- The spindle turns a core holder with an overhung label roll, driven by a toothed belt.
- Datum: the end stop inside the holder's hub. Distances run back toward the drive.
- Holder hub: 10 mm bore from 0 to 34, two M5 set screws at 29.5, 90° apart.
- Bearings 6000 (bore 10, width 8): 38.15 to 46.15, and 68.15 to 76.15. They must hold the spindle endways in both directions. Their outer rings lie between the housing's lip, on the drive side, and the spindle wall, on the holder's side, with 0.3 mm of float in all.
- Pulley: 10 mm bore, from 107.5 to 127.7, two M5 set screws at 111.25, 90° apart.
- Loads: 30 N, 60 mm in front of the datum; torque 0.18 N m, reversing.
- The hub and pulley come off for service.
- Needed: 3,000 a year, for dry rooms.

Two bearings 22 mm apart face to face can locate the shaft both ways if something solid stands between their inner rings. I turn a 13 mm collar there, in one piece with the shaft, so no clips or grooves are needed.

The material is C45 steel. The bearing seats are ground to 10.005 mm for a light press. The rest is 9.98 mm, so bearings, pulley and hub slide on freely until they reach their places.

Each set-screw position gets a flat 8 mm long, 4.4 mm from the axis. It takes the torque and keeps one screw's burr below the surface; the second screw may mark the round. Both flats lie on the same side and are milled in one setting. At the front flat, 30 N × 94 mm over about 89 mm³ is 32 MPa, low for C45 even in rotation. The length is 128 mm, with ends chamfered 0.5 mm.

The part in CadQuery (millimetres):

```python
"""Spindle. z runs from the drive end toward the holder; the datum, the end stop in the hub, is at z = 128."""

import cadquery as cq

BOX_L = 122
END_T = 2
BEARING_W = 8
BEARING_SPAN = 22
END_FLOAT = 0.3  # of the outer rings, between the housing's lip and the spindle wall
SPINDLE_X, SPINDLE_L, COLLAR_D, SEAT_D, SHANK_D = 30, 128, 13, 10.005, 9.98  # seats k5, shanks f7
COLLAR_AT = BOX_L - END_T - END_FLOAT / 2 - BEARING_W - BEARING_SPAN - SPINDLE_X
FLAT_AT, FLAT_L = 4.4, 8
PULLEY_HUB = 7.5
MOTOR_X = 57
PULLEY_X = MOTOR_X - 6.5
FLANGE_X = 162
INSERT_L = 34
INSERT_TOP = -4
SET_SCREW_AT = 4.5
FLATS = PULLEY_X - PULLEY_HUB / 2 - SPINDLE_X, FLANGE_X + INSERT_TOP - INSERT_L + SET_SCREW_AT - SPINDLE_X  # under the set screws

shank = cq.Workplane("XY").circle(SHANK_D / 2).extrude(SPINDLE_L).edges("%CIRCLE").chamfer(0.5)
seats = (
    cq.Workplane("XY", origin=(0, 0, COLLAR_AT - BEARING_W))
    .circle(SEAT_D / 2)
    .extrude(BEARING_SPAN + 2 * BEARING_W)
)
collar = cq.Workplane("XY", origin=(0, 0, COLLAR_AT)).circle(COLLAR_D / 2).extrude(BEARING_SPAN)
flats = (
    cq.Workplane("XY")
    .pushPoints([(FLAT_AT, 0, z) for z in FLATS])
    .box(SHANK_D, SHANK_D, FLAT_L, centered=(False, True, True))
)

result = shank.union(seats).union(collar).cut(flats)
```
